In a pallet truck's lift, a tubular crank swings about 33° on a fixed shaft that spans the load frame; one is needed per truck, 200 a year. Positions are from the shaft's middle. The frame's side plates, bored 35 mm, lie from 270 to 280 mm on both sides. The crank's two lined bushes, also 35 mm, bear from 243 to 269 mm, and its tube is 38 mm inside between them. Each bush brings up to 31.1 kN, and its friction tries to turn the shaft with about 54 N m. On each side plate's outer face lies a 5 mm thick keeper, its straight edge 14.2 mm from the shaft's axis on the unloaded side. The housing wall is at 295 mm. The shaft may not turn or slide.

Each bush pushes 18.8 mm inside the middle of its side plate, so the shaft bends with 31.1 kN × 18.8 mm = 585 N m. At 35 mm diameter that is 139 MPa, far below the yield of hardened shaft steel. Between the bushes the shaft bows by about 1.2 mm, inside the 1.5 mm that the tube leaves around it.

The bushes need a hard, smooth surface, so the bar is ground centreless to 34.96 mm along its whole length. With one diameter, the shaft slides in from the side through plates and crank.

A flat step at each end, 3.5 mm deep and 6.5 mm long, sits against the keeper. Its flat stops rotation, and its shoulder stops the shaft sliding out. The steps start 0.5 mm inside the side plates' outer faces, so the keepers lie flat. At 572 mm long, the shaft ends 9 mm short of the housing wall.

The part in CadQuery (millimetres):

```python
"""Crank shaft. A keeper plate in the step at each end stops it turning and sliding."""

import cadquery as cq

SIDES = (-1, 1)

SHAFT_D = 35
PIN_PLAY = 0.04
KEEPER, KEEPER_STEP = (20, 60, 5), 3.5  # DIN 15058, one size down so that its screw heads clear the housing; the depth of its step in the shaft
KEEPER_FLAT = SHAFT_D / 2 - KEEPER_STEP  # on the shaft's unloaded side
FORK_SPAN = 540
FRAME_HALF, FRAME_T = FORK_SPAN / 2, 10
FRAME_FACE = FRAME_HALF + FRAME_T
SHAFT_HALF, SHAFT_STEP = FRAME_FACE + KEEPER[2] + 1, FRAME_FACE - 0.5

r = (SHAFT_D - PIN_PLAY) / 2
shaft = cq.Workplane("XY").cylinder(2 * SHAFT_HALF, r).faces("|Z").edges().chamfer(1)
steps = (
    cq.Workplane("XY")
    .pushPoints([((KEEPER_FLAT + SHAFT_D) / 2, 0, s * (SHAFT_STEP + SHAFT_HALF) / 2) for s in SIDES])
    .box(SHAFT_D - KEEPER_FLAT, 2 * r, SHAFT_HALF - SHAFT_STEP)
)
shaft = shaft.cut(steps)

result = shaft
```
